A robot's position memory has a back-up cell on a small circuit board, which must come out from the rear of the base without disturbing the connectors. Design the lid that closes its opening and carries the board. The opening is 52 × 82 mm, in a steel plate 5 mm thick, and from its centre two M4 threads lie 48 mm up and down. The board, 50 × 80 mm, hangs inside on four M3 spacers, on a 42 × 72 mm pattern about the same centre. To one side a connector's flange begins 29.5 mm from the centre. The place is indoors, with dust and oil mist, and 300 are needed a year.

Nothing loads this lid but a light board, so it is a flat piece of 2 mm S235, laser cut, tumbled and powder coated. No tool has to be paid for at 300 a year.

It measures 58 × 110 mm. Along the sides it overlaps the opening by 3 mm, which still leaves 0.5 mm to the connector's flange. At the ends it overlaps by 14 mm, because the two M4 screws sit there.

Four 3.4 mm holes take the spacers' screws from outside. The board therefore comes away with the lid, and the cell can be changed on a bench or in the hand. The corners are rounded by 4 mm.

The model, in build123d:

```python
"""Battery lid."""

import math
from typing import NamedTuple
from build123d import *

STOCK = 3
LEAD = 1
BREAK = 0.5  # the chamfer on machined edges that are broken
PITCH = {3: 0.5, 4: 0.7, 5: 0.8, 6: 1, 8: 1.25, 10: 1.5, 12: 1.75, 16: 2, 18: 1.5}  # coarse threads, but for M18, which is fine
DRILL_POINT = 0.3  # a drill's cone, for each mm of its diameter
CLEAR = {3: 3.4, 4: 4.5, 5: 5.5, 6: 6.6, 8: 9, 10: 11, 12: 13.5}
GLAND_W = 4
GLAND_H = 2.3
NOTCH_W, NOTCH_H = 6, 3  # a zero notch's width and depth


def polar(r, angle, centre=(0, 0)):
    return (centre[0] + r * math.cos(math.radians(angle)), centre[1] + r * math.sin(math.radians(angle)))


def corners(u, v, centre=(0, 0)):
    return [(centre[0] + a * u, centre[1] + b * v) for a, b in ((1, 1), (-1, 1), (-1, -1), (1, -1))]


def facing(way, x=0, y=0, z=0):
    """The plane through x, y, z that looks along "+x", "-y" and so on. Its u is x, or y where it looks along x."""
    normal = [(way[1] == a) * (1 if way[0] == "+" else -1) for a in "xyz"]
    return Plane((x, y, z), (0, 1, 0) if way[1] == "x" else (1, 0, 0), normal)


class Flat(NamedTuple):
    """A face milled right across: size is a diameter or (width, height); nothing stands within the diameter inner."""
    name: str
    face: Plane
    size: object
    points: tuple = ((0, 0),)
    inner: float = 0
    high: float = STOCK
    corner: float = 0  # walls stand close by: an end mill of this radius stays within the size


class Boss(NamedTuple):
    """A round pilot that is left standing on a face, cleared out to the diameter outer."""
    name: str
    face: Plane
    d: float
    high: float
    outer: float
    points: tuple = ((0, 0),)


class Bore(NamedTuple):
    """A round seat, opened from the diameter inner; metal may stand up to high above its face. A cored one is cast with stock on wall and floor."""
    name: str
    face: Plane
    d: float
    depth: float
    inner: float = 0
    fit: bool = False
    lead: float = LEAD
    high: float = 0
    points: tuple = ((0, 0),)
    cored: bool = False


class Window(NamedTuple):
    """A slot or a cored opening, (width, height) with round corners, whose walls are milled to size."""
    name: str
    face: Plane
    size: tuple
    corner: float
    depth: float
    high: float = STOCK
    points: tuple = ((0, 0),)

    @property
    def outline(self):
        return shape(corners(self.size[0] / 2, self.size[1] / 2), self.corner)


class Groove(NamedTuple):
    """An O-ring's groove in a face, on the mean diameter d."""
    name: str
    face: Plane
    d: float
    high: float = 0
    points: tuple = ((0, 0),)


class LeadIn(NamedTuple):
    """The chamfer at the mouth of a seat or hole that is cut from its other end, or of a spot face."""
    name: str
    face: Plane
    d: float
    lead: float = LEAD
    high: float = 0
    points: tuple = ((0, 0),)


class Rim(NamedTuple):
    """The edge round a machined face, which is broken."""
    name: str
    face: Plane
    outline: Face
    high: float = 0
    points: tuple = ((0, 0),)

    def beside(self, gap):
        first, *others = self.outline.edges()
        return Face(self.outline.outer_wire().offset_2d(gap, Kind.INTERSECTION)) if others else disc(first.radius + gap)


class Notch(NamedTuple):
    """A zero notch in a face; it points at the face's origin, and its round ends lie on two radii."""
    name: str
    face: Plane
    angle: float
    radii: tuple
    high: float = 1

    @property
    def points(self):
        return [polar(sum(self.radii) / 2, self.angle)]


class Holes(NamedTuple):
    """Drilled, tapped or reamed holes; seat is a counterbore's (diameter, depth); a broken one has a chamfer at its mouth."""
    name: str
    face: Plane
    points: list
    d: float
    depth: float
    kind: str = "drill"
    through: bool = False
    seat: tuple = None
    high: float = 0
    broken: bool = False


def spun(profile, plane=Plane.XY, rounds=()):
    """A body of revolution about the plane's normal, from (radius, height) corners; rounds: (corner's number, radius)."""
    face = shape(profile, rounds)
    return Solid.revolve(Plane.XZ * face, 360, Axis.Z).moved(plane.location)


def shape(points, rounds=()):
    """A polygon as a face; rounds is one radius for all corners, or (corner's number, radius) pairs."""
    face = Face(Wire.make_polygon([(*p, 0) for p in points]))
    face = face if face.normal_at().Z > 0 else -face
    for k, r in rounds if isinstance(rounds, (list, tuple)) else [(k, rounds) for k in range(len(points))]:
        face = face.fillet_2d(r, [face.vertices().sort_by_distance((*points[k], 0))[0]])
    return face


def oblong(length, width, angle=0):
    with BuildSketch() as slot:
        SlotCenterToCenter(length, width, rotation=angle)
    return slot.face()


def prism(plane, face, depth, taper=0):
    """A face drawn in x and y, laid on the plane and raised along its normal; a taper narrows it."""
    way = Vector(0, 0, depth)
    return (Solid.extrude_taper(face, way, taper) if taper else Solid.extrude(face, way)).moved(plane.location)


def bevelled(solid, axis, size):
    """A solid with a chamfer round its last face along an axis."""
    return solid.chamfer(size, None, solid.faces().sort_by(axis)[-1].edges())


def disc(r, centre=(0, 0)):
    return Face(Wire.make_circle(r, Plane((*centre, 0))))


def cutter(cut):
    """The room that one machined feature clears."""
    top = cut.high + 1
    if isinstance(cut, Flat):
        outline = shape(corners(cut.size[0] / 2, cut.size[1] / 2), cut.corner or ()) if isinstance(cut.size, tuple) else disc(cut.size / 2)
        one = prism(Plane.XY, outline, top)
    elif isinstance(cut, Window):
        one = prism(facing("+z", z=-cut.depth), cut.outline, cut.depth + top)
    elif isinstance(cut, Groove):
        one = spun([(cut.d / 2 + side * GLAND_W / 2, z) for side, z in ((-1, -GLAND_H), (1, -GLAND_H), (1, top), (-1, top))])
    elif isinstance(cut, Notch):
        one = prism(facing("+z", z=-NOTCH_H), oblong(cut.radii[1] - cut.radii[0], NOTCH_W, cut.angle), NOTCH_H + top)
    elif isinstance(cut, LeadIn):
        r = cut.d / 2
        one = spun([(0, -cut.lead - BREAK), (r - BREAK, -cut.lead - BREAK), (r + cut.lead, 0), (r + cut.lead, top), (0, top)])
    elif isinstance(cut, Rim):
        kept = prism(facing("+z", z=-4 * BREAK), cut.beside(2 * BREAK), 6 * BREAK)
        one = prism(facing("+z", z=-3 * BREAK), cut.beside(BREAK), 4 * BREAK) - bevelled(kept, Axis.Z, 5 * BREAK)
    elif isinstance(cut, Boss):
        r = cut.d / 2
        one = spun([(r, 0), (cut.outer / 2, 0), (cut.outer / 2, top), (r - LEAD - 1, top), (r, cut.high - LEAD)])
    else:
        r = cut.d / 2
        if isinstance(cut, Bore):
            wall = [(r, -cut.depth), *([(r, -cut.lead), (r + cut.lead, 0), (r + cut.lead, top)] if cut.lead else [(r, top)])]
        else:
            wall = [(r, -cut.depth), *([(r, -cut.seat[1]), (cut.seat[0] / 2, -cut.seat[1]), (cut.seat[0] / 2, top)] if cut.seat else [(r, top)])]
            if cut.kind == "tap" and not cut.through:
                core = r - PITCH[cut.d] / 2
                wall = [(core, -cut.depth - 3 * PITCH[cut.d]), (core, -cut.depth), *wall]
            elif cut.kind == "ream":
                wall = [(r - 0.1, -cut.depth - 1), (r - 0.1, -cut.depth), *wall]
            if cut.broken:
                mouth = wall.pop()[0]
                wall += [(mouth, -BREAK), (mouth + BREAK, 0), (mouth + BREAK, top)]
        point = DRILL_POINT * cut.d if isinstance(cut, Holes) and cut.kind == "drill" and not cut.through else 0
        one = spun([(0, wall[0][1] - point), *wall, (0, top)])
    return [one.moved(cut.face.location * Pos(*p)) for p in cut.points]


def machine(cuts):
    """Takes the listed faces, seats and holes out of the part that is being built."""
    if cuts:
        add([solid for cut in cuts for solid in cutter(cut)], mode=Mode.SUBTRACT, clean=False)


def perforated(outline, *holes):
    return Face(outline.outer_wire(), [h.outer_wire() for h in holes])


BOARD_BOLTS = corners(21, 36)
LID_T = 2
LID_BOLTS = [(0, -48), (0, 48)]
LID_FLAT = perforated(shape(corners(29, 55), 4), *(disc(CLEAR[4] / 2, at) for at in LID_BOLTS), *(disc(CLEAR[3] / 2, at) for at in BOARD_BOLTS))
flat = LID_FLAT
thickness = LID_T
cuts = ()

with BuildPart() as part:
    extrude(flat, thickness, (0, 0, 1))
    machine(cuts)

result = part.part
```
